The welded frame of a street sweeper robot needs 450 crosspieces a year, three per machine, all alike. Each spans 554 mm between two 3 mm side plates, which have a 19 mm hole for a welding jig's pin at the middle of each tube end. Two of them lie on a pair of 40 mm square lengthwise tubes, centred 200 mm to each side of the middle; the third closes the rear ends of those tubes, and a battery slides out over it, 22 mm above the tubes' centre line. The hardest-worked one carries the edge of the steering head's plate: when the front wheel hits a step, 5.3 kN act up or down on its middle 160 mm. It works outdoors, in wet and road salt.

Between the lengthwise tubes the piece is a beam with a span of 400 mm. The step load bends it with 5.3 kN x (400/4 - 160/8) mm = 424 N m. With its corners rounded to 4 mm, a 25 x 3 square tube has a section modulus of 1,593 mm³ and would see 266 MPa, above the yield of S235. A 40 x 3 tube has 4,860 mm³ and sees 87 MPa.

The same 40 mm closes the ends of the lengthwise tubes edge to edge, and its top stays 2 mm under the battery. So one section serves all three places. Each piece is sawn square to 554 mm from stock tube, with no holes, and is welded to plates and tubes. The flat sides give the welds a full seat on the side plates and on top of the lengthwise tubes. At the rear ends of those tubes, though, the top and bottom walls meet the third piece's 4 mm round corners: the weld has to fill that groove, and is ground flush on top, where the battery's tray lies.

Powder coating follows on the finished frame, but hardly reaches the inside of the pieces. Through open jig holes, salt water would get in, stand up to 7.5 mm deep and rust the bare wall. So after coating, the inside is sprayed with cavity wax, by a lance through these holes, and a 19 mm plastic plug is then pushed into each of the six.

CAD program (FreeCAD, mm):

```python
"""Cross member."""

import FreeCAD as App
import Part
from FreeCAD import Vector

FRAME_X = 280
TUBE = (40, 3)
FRAME_T = 3
INSIDE_X = FRAME_X - FRAME_T


def rounded_bar(width, radius, x, length):
    """A square bar along x, with its long edges rounded."""
    bar = Part.makeBox(length, width, width, Vector(x, -width / 2, -width / 2))
    return bar.makeFillet(radius, [e for e in bar.Edges if e.BoundBox.XLength > length / 2])


def square_tube(size, x, length):
    width, wall = size
    return rounded_bar(width, wall + 1, x, length).cut(rounded_bar(width - 2 * wall, 1, x, length))


size = TUBE

result = square_tube(size, -INSIDE_X, 2 * INSIDE_X)  # waxed inside after coating, through the side plates' jig holes, which are then plugged
Part.show(result)
```
